This gear and shaft deliver a servo's 1.03 N m at stall, while a pushrod pulls 103 N sideways at z = 19.0 mm. Every gram counts. From z = 0, a 6 x 10 x 2.5 mm bearing stands on a fixed post, its outer ring free to turn; a second one, its outer ring fixed, starts at z = 10.5. A steel pinion of 10 teeth, module 0.5, 25 degrees, shift +0.2, drives from 10.75 mm away between z = 1.9 and 7.0, at 3.3:1. Above z = 7.0 a 14.6 mm wheel turns on that same axis. The case is 17.7 mm wide inside, and its roof hole is 6.2 mm at z = 14.3. The gear must hold a 2 x 6 mm dowel, ground to p6, 6 mm off axis and 3 mm proud of z = 6.5, which takes 172 N at the end stops, and a sensor fork 5.26 x 3.86 x 5.2 mm, open downward from z = 2.8. The top, at z = 18.1, is the 25-tooth, 5.9 mm servo spline with an M3 screw; the shop's hobs are too coarse for it. Volume: 30,000 a year.

7075-T6 weighs about a third of steel. The 33 teeth are 17.3 mm over the tips, the most the case allows, and 4.5 mm wide.

The lower bearing sits in a 10.01 mm recess in a 12.4 mm hub. The upper one runs on a 5.99 mm journal, whose shoulder stops 0.2 mm short of the ring. Both are push fits, so clamping the case cannot load the balls. The shaft between is 6.5 mm, 0.2 mm clear of the neighbouring wheel.

The spline's V grooves are broached and run out into a 5.2 mm neck. With the M3 thread inside, the neck is the weakest section: 103 N x 5.7 mm / 12.3 mm3 = 48 MPa in bending, and 42 MPa in shear.

The dowel's hole is reamed to H6 for a light press, since only 0.5 mm separates it from the tooth roots. The p6 dowel is 0 to 0.012 mm tight there, so a drop of retaining compound goes in with it. The fork's pocket is milled, 0.06 mm tight.

The model, in build123d:

```python
"""Output gear. It is built with z = 0 at the underside of its hub.

The constants for heights (names in _Z, NECK_TOP, SPLINE_TOP) count from the underside of the servo's case, 27.2 lower.
"""

from math import acos, copysign, cos, pi, radians, sin, tan
from build123d import *

LEAD_IN = 0.3
DRAFT = 0.6
DECK_Z = 25.4
STAGES = [(0.3, 10, 50, 0.4, 20), (0.3, 12, 48, 0.3, 20), (0.4, 10, 35, 0.25, 25), (0.5, 10, 33, 0.2, 25)]
WHEEL_BACKLASH = 0.05
ROOT_RISE = {20: 0.25, 25: 0.18}  # height of the root's rounding in modules, by pressure angle
WHEELS = [(m, large, -shift, angle, WHEEL_BACKLASH) for m, small, large, shift, angle in STAGES]  # wheels 1 to 3, output gear
END_FLOAT, GEAR_GAP, DECK_BUSH_PROUD = 0.2, 0.3, 0.3
STOREY = END_FLOAT + GEAR_GAP
WHEEL_T, OUTPUT_T, OUTPUT_Z = {1: 1, 2: 1.4, 3: 2.2}, 4.5, 29.2
WHEEL_Z = {1: DECK_Z + DECK_BUSH_PROUD, 2: DECK_Z + DECK_BUSH_PROUD + WHEEL_T[1] + STOREY, 3: OUTPUT_Z + OUTPUT_T + STOREY}
TOOTH_EDGE = 0.2
BEARING, LOWER_BEARING_Z, UPPER_BEARING_Z = (6, 10, 2.5), WHEEL_Z[2], 37.7
RELIEF_D = 8.8
RELIEF_H = 0.3
SEAT_PLAY = 0.01  # the bearing rings that turn with the gear are a push fit on it (g6, G6), so that the case screws never load the balls
JOURNAL_D, RECESS_D = BEARING[0] - SEAT_PLAY, BEARING[1] + SEAT_PLAY
HUB_D, HUB_H = 12.4, OUTPUT_Z - LOWER_BEARING_Z
COLLAR_D, NECK_D, NECK_TOP, NECK_RISE = 6.5, 5.2, 41, 0.5
SPLINE_TEETH, SPLINE_D, SPLINE_ROOT_D, SPLINE_ANGLE, SPLINE_FLOOR = 25, 5.9, 5.35, 90, 0.07  # the 25-tooth servo spline, with straight V flanks
SPLINE_TOP, SPLINE_BEVEL = 45.3, 0.5
HORN_THREAD = 3
HORN_THREAD_L = 5.8
HORN_DRILL = 2.5
HORN_DRILL_L = 7.2
HORN_MOUTH_D = 3.8
STOP_R = 6
STOP_PIN_D = 2
STOP_PIN_DEPTH = 3
STOP_DRILL = 1.85
STOP_SUMP = 0.5
POCKET_L = 5.2
POCKET_W = 3.8
INSERT_H = 5.2
POCKET_DRILL, POCKET_SUMP = 3.5, 0.5  # the pocket's starting hole goes deeper, and clears the insert's gate


def lean(height, angle=DRAFT):
    """How far a drafted wall moves over that height."""
    return height * tan(radians(angle))


def polar(r, angle):
    return r * cos(angle), r * sin(angle)


def peg(d, z0, z1, draft=DRAFT):
    """A round boss or core pin on the z axis: d across at z0, and drafted toward z1."""
    with BuildPart() as pin:
        with BuildSketch(Plane.XZ):
            Polygon((0, z0), (d / 2, z0), (d / 2 - lean(abs(z1 - z0), draft), z1), (0, z1), align=None)
        revolve(axis=Axis.Z)
    return pin.part


def turned(profile):
    """The solid of a half section, given as (diameter, z)."""
    with BuildPart() as blank:
        with BuildSketch(Plane.XZ):
            Polygon(*[(d / 2, z) for d, z in profile], align=None)
        revolve(axis=Axis.Z)
    return blank.part


def drilled(d, z0, z1):
    """A blind hole on the z axis, with the point of a 140 degree drill beyond z1."""
    return turned([(0, z0), (d, z0), (d, z1), (0, z1 + copysign(lean(d / 2, 20), z1 - z0))])


def tip_d(gear):
    module, teeth, shift, *_ = gear
    return module * (teeth + 2 + 2 * shift)


def root_d(gear):
    module, teeth, shift, *_ = gear
    return module * (teeth - 2.5 + 2 * shift)


def half_tooth(gear, r):
    """Half the angle that an involute tooth takes up at radius r."""
    module, teeth, shift, angle, backlash = gear
    at_pitch = radians(angle)
    here = acos(min(module * teeth / 2 * cos(at_pitch) / r, 1))
    return (pi / 2 + 2 * shift * tan(at_pitch) - backlash / module) / teeth + tan(at_pitch) - at_pitch - tan(here) + here


def toothed(gear):
    """Involute teeth with round roots; one tooth points along +x."""
    module, teeth, shift, angle, backlash = gear
    root, tip = root_d(gear) / 2, tip_d(gear) / 2
    foot = max(module * teeth / 2 * cos(radians(angle)), root + ROOT_RISE[angle] * module)
    flank = [(r, half_tooth(gear, r)) for r in (foot + (tip - foot) * f for f in (0, 0.15, 0.4, 0.7, 1))]
    pitch = 2 * pi / teeth
    with BuildSketch() as outline:
        with BuildLine():
            for at in (k * pitch for k in range(teeth)):
                rising, falling = ([polar(r, at + side * half) for r, half in flank] for side in (-1, 1))
                Spline(*rising)
                ThreePointArc(rising[-1], polar(tip, at), falling[-1])
                Spline(*falling[::-1])
                ThreePointArc(falling[0], polar(root, at + pitch / 2), polar(foot, at + pitch - flank[0][1]))
        make_face()
    return outline.sketch


def tooth_edge(d, z, edge):
    """What a chamfer takes off the tips of diameter d at height z; a positive edge at the lower end, a negative one at the upper."""
    return turned([(d - 2 * abs(edge), z), (d + 2 * abs(edge), z), (d + 2 * abs(edge), z + 2 * edge)])


def spline_corners(grip=0):
    """Corners of the spline's section, whose flanks are moved in by grip; a groove lies along +x."""
    root, tip, slope = SPLINE_ROOT_D / 2 - grip, SPLINE_D / 2 - grip, tan(radians(SPLINE_ANGLE / 2))
    floor = SPLINE_FLOOR / 2 + grip * tan(radians(45 - SPLINE_ANGLE / 4))
    mouth = floor + (tip - root) * slope
    groove = [(tip, -mouth), (root, -floor), (root, floor), (tip, mouth)]
    return [polar(r, 2 * pi * k / SPLINE_TEETH + aside / r) for k in range(SPLINE_TEETH) for r, aside in groove]


def output_shaft_profile():
    """(diameter, z) up the output shaft, from the wheel's upper face to the top of the spline."""
    rising = [(COLLAR_D, OUTPUT_Z + OUTPUT_T), (COLLAR_D, UPPER_BEARING_Z - END_FLOAT), (JOURNAL_D, UPPER_BEARING_Z - END_FLOAT),
              (JOURNAL_D, UPPER_BEARING_Z + BEARING[2] - LEAD_IN), (NECK_D, UPPER_BEARING_Z + BEARING[2] + LEAD_IN), (NECK_D, NECK_TOP),
              (SPLINE_D, NECK_TOP + NECK_RISE), (SPLINE_D, SPLINE_TOP - SPLINE_BEVEL), (SPLINE_D - 2 * SPLINE_BEVEL, SPLINE_TOP)]
    return [(d, z - LOWER_BEARING_Z) for d, z in rising]


depth, face = BEARING[2], HUB_H + OUTPUT_T
foot, top = NECK_TOP - LOWER_BEARING_Z, SPLINE_TOP - LOWER_BEARING_Z
with BuildPart() as gear:
    add(turned([(0, 0), (HUB_D, 0), (HUB_D, face), *output_shaft_profile(), (0, top)]))
    with BuildSketch(Plane.XY.offset(HUB_H)):
        add(toothed(WHEELS[3]))
    extrude(amount=OUTPUT_T)
    for z, edge in ((HUB_H, TOOTH_EDGE), (face, -TOOTH_EDGE)):
        add(tooth_edge(tip_d(WHEELS[3]), z, edge), mode=Mode.SUBTRACT)
    # the spline's V grooves run out into the neck
    corner = spline_corners()
    with BuildSketch(Plane.XY.offset(foot)):
        with PolarLocations(0, SPLINE_TEETH):
            Polygon(*corner[:4], (SPLINE_D, corner[3][1]), (SPLINE_D, corner[0][1]), align=None)
    extrude(amount=top - foot, dir=(0, 0, 1), mode=Mode.SUBTRACT)
    # tapped hole for the horn's screw
    add(drilled(HORN_DRILL, top, top - HORN_DRILL_L), mode=Mode.SUBTRACT)
    add(turned([(0, top), (HORN_MOUTH_D, top), (HORN_THREAD, top - (HORN_MOUTH_D - HORN_THREAD) / 2), (HORN_THREAD, top - HORN_THREAD_L), (0, top - HORN_THREAD_L)]), mode=Mode.SUBTRACT)
    # bearing recess, the drive insert's pocket and the stop pin's hole
    add(turned([(0, 0), (RECESS_D + 2 * LEAD_IN, 0), (RECESS_D, LEAD_IN), (RECESS_D, depth), (RELIEF_D, depth), (RELIEF_D, depth + RELIEF_H), (0, depth + RELIEF_H)]), mode=Mode.SUBTRACT)
    with BuildSketch(Plane.XY.offset(depth + RELIEF_H)):
        SlotOverall(POCKET_L, POCKET_W)
    extrude(amount=INSERT_H, mode=Mode.SUBTRACT)
    add(drilled(POCKET_DRILL, depth, depth + RELIEF_H + INSERT_H + POCKET_SUMP), mode=Mode.SUBTRACT)
    with Locations((-STOP_R, 0, 0)):
        add(peg(STOP_DRILL, face, face - STOP_PIN_DEPTH - STOP_SUMP, 0), mode=Mode.SUBTRACT)
        add(peg(STOP_PIN_D, face, face - STOP_PIN_DEPTH, 0), mode=Mode.SUBTRACT)

result = gear.part
```
